Design a guard for the return pulley of a belt axis. Customers retension the belt by sliding the pulley's mounting plate, and they shouldn't have to remove the guard to do it.

Distances are from the rail's end, its front side face and the slot's centre line. The rail is 20 mm wide and its top is 10 mm above the line. Its front slot has a 90° V, 9.2 mm wide at the face, for M5 tee nuts, whose fronts lie 1 mm behind the face. The mounting plate is 40 mm high, centred on the line, and lies 20 to 23 mm behind the front face. Its outer edge stands anywhere from 32.5 to 35.5 mm beyond the rail's end. The pulley is 22 mm across, with its axis 13 mm inside that edge, and its bolt head stays 1.5 mm behind the front face. The belt's back leaves up to 13.5 mm above the line.

Fingertips must stay out. Expect knocks, indoor air and 300 pieces a year.

The moving plate sets the length. The cover starts 1.5 mm beyond the rail's end and is 36.5 mm long with 1.7 mm walls, so its inside reaches 36.3 mm. The plate still has 0.8 mm to spare when pulled right out.

Above and below, the walls leave 0.3 mm round the plate's edges, so the plate slides between them and also steadies the cover. That allows a single M5 screw, through a 3 mm thick tab on the rail. A key behind the tab fits the slot's V and backs the screw.

A 28 mm high window lets the belt out with 0.5 mm above it and leaves only 4 mm open over the rail. Two inner ribs end 0.4 mm from the plate and take a push on the face. The bolt head stays behind the face, so the 3 mm front is plain.

It is printed face down in ASA, in one piece. That needs no mould, which suits 300 a year.

CAD program (CadQuery, mm):

```python
"""Idler cover. The idler plate slides inside it, so it stays on when the belt is tensioned again.

Origin: the cover's inner end, 1.5 beyond the rail's end, on the rail's front face and the slot's centre line.
+x points away from the rail, +y up and +z out of the front face.
"""

import cadquery as cq

RAIL_WIDTH = 20
SLOT_MOUTH = 9.2
M5_CLEAR = 5.5
END_PLATE_H = 40
IDLER_REACH = 18
COVER_FACE, COVER_DEPTH, COVER_CORNER, COVER_EDGE = 3, 22.4, 2, 0.4
COVER_PLAY = 0.3  # round the end plate's edge
COVER_REST_W, COVER_REST_LAP, COVER_REST_GAP = 6, 2, 0.4  # two ribs that land on the end plate when the cover is pushed
COVER_FILLET = 1  # least inside radius
IDLER_COVER_LENGTH = 36.5
IDLER_COVER_H = 44
COVER_WINDOW = 28  # clears the taut belt with the carriage at its stop
TAB_LENGTH, TAB_H, TAB_CORNER = 13, 19, 1.5
KEY_DEPTH = 0.8  # a key behind the tab seats in the slot's V and backs the screw; it stays 0.2 off the tee nut


def both_sides(half):
    """A polygon's corners from those of its right half."""
    return [*half, *[(-x, y) for x, y in reversed(half)]]


def cover_outline(length, height, corner, inset):
    return (
        cq.Sketch()
        .push([(length / 2, 0)])
        .rect(length - 2 * inset, height - 2 * inset)
        .reset()
        .vertices()
        .fillet(max(corner - inset, COVER_FILLET))
        .reset()
    )


length = IDLER_COVER_LENGTH
height = IDLER_COVER_H
corner = COVER_CORNER
axle = IDLER_REACH

wall = (height - END_PLATE_H) / 2 - COVER_PLAY
outside, inside = cover_outline(length, height, corner, 0), cover_outline(length, height, corner, wall)

tab = cq.Workplane("XY").rect(2 * TAB_LENGTH, TAB_H).extrude(COVER_FACE).edges("|Z").fillet(TAB_CORNER)
face = (
    cq.Workplane("XY")
    .placeSketch(outside)
    .extrude(COVER_FACE)
    .union(tab)
    .edges("|Z")
    .edges(
        cq.selectors.BoxSelector(
            (-COVER_FILLET, -TAB_H / 2 - COVER_FILLET, 0),
            (COVER_FILLET, TAB_H / 2 + COVER_FILLET, COVER_FACE),
        )
    )
    .fillet(COVER_FILLET)
    .faces(">Z")
    .edges()
    .chamfer(COVER_EDGE)
)

key = (
    cq.Workplane("YZ")
    .polyline(both_sides([(SLOT_MOUTH / 2 - KEY_DEPTH, -KEY_DEPTH), (SLOT_MOUTH / 2, 0)]))
    .close()
    .extrude(-TAB_LENGTH)
)
face = face.union(key).faces(">Z").workplane(origin=(-TAB_LENGTH / 2, 0, COVER_FACE)).hole(M5_CLEAR)

skirt = (
    cq.Workplane("XY")
    .placeSketch(outside)
    .extrude(-COVER_DEPTH)
    .cut(cq.Workplane("XY").placeSketch(inside).extrude(-COVER_DEPTH))
    .cut(cq.Workplane("XY").rect(4 * wall, COVER_WINDOW).extrude(-COVER_DEPTH))  # both runs of the belt
)
way_out = (  # the end plate's way out
    cq.Workplane("XY", origin=(0, 0, COVER_REST_GAP - RAIL_WIDTH))
    .rect(length / 2, height - 2 * wall)
    .extrude(-COVER_DEPTH)
)

rest = wall + COVER_PLAY + COVER_REST_LAP
rests = (
    cq.Workplane("XY")
    .pushPoints([(axle, -(height - rest) / 2), (axle, (height - rest) / 2)])
    .rect(COVER_REST_W, rest)
    .extrude(COVER_REST_GAP - RAIL_WIDTH)
)

result = face.union(skirt).cut(way_out).union(rests)
```
